- Role: the rigid core of a six-toothed rubber coupling. It passes the motor's torque from the rubber to a blender's blade shaft.
- Datum: the upper face of a ball bearing's inner ring, z = 0, z toward the motor.
- Inner ring: 10.2 mm outside diameter. The core clamps it, and mustn't touch the bearing's seal or outer ring.
- Shaft: M5 × 0.8 left-hand, full thread from z 0.3 to 6; below that an unthreaded neck of 4.48 mm.
- Fixed plate: top at z 0.5, with a hole of 16.4 mm.
- Rubber: a disc of 40.2 mm diameter, z 1.5 to 6.5. Its teeth rise to z 14.8, from radius 10 mm out to 19.4 at the foot and 18.4 at the top; each has an upright face, and a back that falls away over 41°.
- Load: 1 N m; at 20,000 rpm each tooth pulls outward with 40 N.
- Damp air. 100,000 a year.

Rubber teeth can't hold themselves in at 20,000 rpm, so the core reaches into each one. From a 14 mm hub go six arms, 4.5 mm wide and 2.2 thick, out to 16 mm radius. Each ends in a prong that rises to z 9.5 inside its tooth and takes the outward pull. If one arm took the whole jam, its root would see about 57 MPa.

This outline suits powder pressing: sintered steel, zinc-plated against damp, with every step facing along the axis.

The hub starts level with the plate's top, 1.2 mm inside the edge of its hole. Below it a boss of 9.5 mm, 0.5 high, bears on the inner ring alone. A countersink 6.2 mm across and 1.2 deep clears the shaft's neck; without it the thread would run onto the neck and jam before the boss seats. That leaves 4.5 mm of left-hand thread, tapped after sintering, which the drive tightens.

The model, in FreeCAD:

```python
"""Coupling insert."""

import math

import FreeCAD as App
import Part
from FreeCAD import Vector

PLATE_T = 0.5
HUB_TOP = 26
TEETH = 6
INSERT_D, INSERT_TOP, INSERT_SINK_D, INSERT_SINK = 14, 31.6, 8, 0.4
INSERT_BOSS_D, INSERT_BOSS_H = 9.5, 0.5  # bears on the inner ring only
INSERT_RELIEF_D, INSERT_RELIEF = 6.2, 1.2  # countersink over the run-out of the shaft's thread, so that the boss seats
ARM_Z = 27.8
ARM_T = 2.2
ARM_W = 4.5
ARM_ROOT_R = 8.5
ARM_R = 16
PRONG_R, PRONG_TOP = 13.5, 35  # a prong on each arm holds its tooth in at speed
THREAD_D = 5
BEARING_TOP = HUB_TOP - PLATE_T
INSERT_H = INSERT_TOP - BEARING_TOP

Z_AXIS = Vector(0, 0, 1)


def turned(corners):
    """A solid of revolution about z from corners (r, z) or, at right angles and not last, (r, z, radius)."""
    points = [Vector(c[0], 0, c[1]) for c in corners]
    edges = []
    last = points[-1]
    for i, (corner, p) in enumerate(zip(corners, points)):
        if len(corner) == 2:
            edges.append(Part.makeLine(last, p))
            last = p
            continue
        radius = corner[2]
        back = (points[i - 1] - p).normalize()
        ahead = (points[i + 1] - p).normalize()
        start, end = p + back * radius, p + ahead * radius
        middle = p + (back + ahead) * (radius * (1 - math.sqrt(0.5)))
        edges.append(Part.makeLine(last, start))
        edges.append(Part.Arc(start, middle, end).toShape())
        last = end
    return Part.Face(Part.Wire(edges)).revolve(Vector(0, 0, 0), Z_AXIS, 360)


def insert_plan(bottom, height):
    """A prism with the outline of the arms and their root."""
    root = Part.makeCylinder(ARM_ROOT_R, height, Vector(0, 0, bottom))
    arm = Part.makeBox(ARM_R, ARM_W, height, Vector(0, -ARM_W / 2, bottom))
    arms = [arm.rotated(Vector(0, 0, 0), Z_AXIS, i * 360 / TEETH) for i in range(TEETH)]
    prism = root.multiFuse(arms).removeSplitter()
    return prism.makeFillet(0.8, [e for e in prism.Edges if e.BoundBox.ZLength > height / 2])


hub_r, low, high, top = INSERT_D / 2, ARM_Z - BEARING_TOP, ARM_Z + ARM_T - BEARING_TOP, PRONG_TOP - BEARING_TOP
body = turned([(THREAD_D / 2, INSERT_RELIEF), (INSERT_RELIEF_D / 2, 0), (INSERT_BOSS_D / 2, 0), (INSERT_BOSS_D / 2 + 0.3, INSERT_BOSS_H), (hub_r, INSERT_BOSS_H),
               (hub_r, low, 0.5), (ARM_R + 1, low), (ARM_R + 1, top), (PRONG_R, top), (PRONG_R, high, 1), (hub_r, high, 0.5),
               (hub_r, INSERT_H), (INSERT_SINK_D / 2, INSERT_H), (THREAD_D / 2, INSERT_H - INSERT_SINK)])
body = body.rotated(Vector(0, 0, 0), Z_AXIS, 180 / TEETH)  # the seam falls between two arms

result = body.common(insert_plan(-1, top + 2))
Part.show(result)
```
